In a robot's mop drive a spindle slides up and down inside its turning gear. A spring presses it down and a crank raises it. I need the piece on top of the spindle that both act on.

Heights are from the gearcase's underside, on the spindle's axis, with the pad on a level floor. The spindle ends at 15.4 mm, with a hexagonal socket down to 6.7, which narrows from 6.5 mm across flats at its mouth to 6.3 at its floor. A 2.2 mm screw comes up through the socket's floor and reaches 12.9. The gear's hub, 15.8 mm across, also ends at 15.4; the piece must stop on it after sinking 2 mm. The nylon crank pin reaches in to 8.4 mm from the axis, and at its lowest its top is at 19.7 mm. The crank's arm, which carries the pin, stands 13.4 mm from the axis. The spring, 8.5 mm across, presses with 2.5 to 5.5 N through a loose washer with a 4.3 mm hole. The housing's bore is 27.8 mm at its foot and narrows to 27.2 at its top.

It turns at up to 208 rpm. Quantity: 400,000 a year.

Three heights shape this piece. The crank pin's lowest top, 19.7 mm, plus 2 mm of sink puts the disc's underside at 21.7 mm. So the spring can press the pad into a dip before disc and pin touch.

The disc is 26 mm across and 2 mm thick. It covers 4.6 mm of the pin's length. It clears the crank's arm by 0.4 mm and, when raised, the bore by 0.6 mm. Acetal suits it, because disc, pin and washer may rub with no grease.

A ring hangs down to 17.4 mm and lands on the gear's hub after exactly 2 mm. At 15.2 mm across it stays 0.8 mm inside the pin's end.

A tapered hexagon fills the socket and stands on its floor, so disc and spindle turn together. The screw bites 6.2 mm into it from below. On top, a 4 mm stub keeps the washer central. Everything draws along one axis, so a plain injection mould makes it.

The part in FreeCAD (millimetres):

```python
"""Lift disc."""

import math
import FreeCAD as App
import Part
from FreeCAD import Vector

DRAFT = 1
RIB_DRAFT = 0.6
WALL = 3
THIN = 2
SMALL_PILOT = 1.8
MAGNET_H = 3
FLOOR_LOW = 21  # underside of the chassis
FLOOR = FLOOR_LOW + WALL
MOP_Z = FLOOR + 0.3
MOP_LIFT = 9
MOP_SINK = 2
STEM_Z = 3.5
STEM_L = 20.5
HUB_TOP = 15.4
CRANK_Z = 23.7
CRANK_PIN_D = 3
LIFT_DISC_D = 26
CRANK_THROW = (MOP_LIFT + MOP_SINK) / 2
LIFT_DISC_Z = CRANK_Z - CRANK_THROW + MOP_SINK + CRANK_PIN_D / 2


def polar(r, angle, z):
    return Vector(r * math.cos(math.radians(angle)), r * math.sin(math.radians(angle)), z)


def disc(d, z, h):
    """Walls to 3 mm go without draft."""
    return Part.makeCylinder(d / 2, h, Vector(0, 0, z))


def cone(d, z0, z1, draft):
    """A round of diameter d at z0, narrowing toward z1."""
    h = abs(z1 - z0)
    r1 = d / 2 - h * math.tan(math.radians(draft))
    return Part.makeCone(d / 2, r1, h, Vector(0, 0, z0), Vector(0, 0, z1 - z0))


def hexagon(flats, z):
    points = [polar(flats / math.sqrt(3), 60 * k, z) for k in range(6)]
    return Part.makePolygon(points + points[:1])


def hex_prism(flats, z0, z1, draft):
    """A hexagonal prism from z0 to z1, narrowing toward z1."""
    end_flats = flats - 2 * abs(z1 - z0) * math.tan(math.radians(draft))
    return Part.makeLoft([hexagon(end_flats, z1), hexagon(flats, z0)], True, True)


def pilot(d, z0, z1):
    """Hole for a thread-forming screw, on a tapered core pin."""
    return cone(d + 0.05, z0, z1, RIB_DRAFT)


SOCKET_TOP = STEM_Z + STEM_L - MOP_Z
SPINDLE_SEAT, DISC_HEX = SOCKET_TOP + MAGNET_H + 4, 6.4  # where the lift disc stands in the spindle

plate = disc(LIFT_DISC_D, LIFT_DISC_Z, THIN)
ring = cone(15.2, LIFT_DISC_Z, HUB_TOP + MOP_SINK, DRAFT).cut(
    cone(12, LIFT_DISC_Z, HUB_TOP + MOP_SINK, -DRAFT)
)
stem = hex_prism(DISC_HEX + 0.1, LIFT_DISC_Z, SPINDLE_SEAT, RIB_DRAFT)
pin = disc(4, LIFT_DISC_Z + THIN, 3)

part = plate.multiFuse([ring, stem, pin]).removeSplitter()
part = part.cut(pilot(SMALL_PILOT, SPINDLE_SEAT, LIFT_DISC_Z + 1))

result = part
Part.show(result)
```
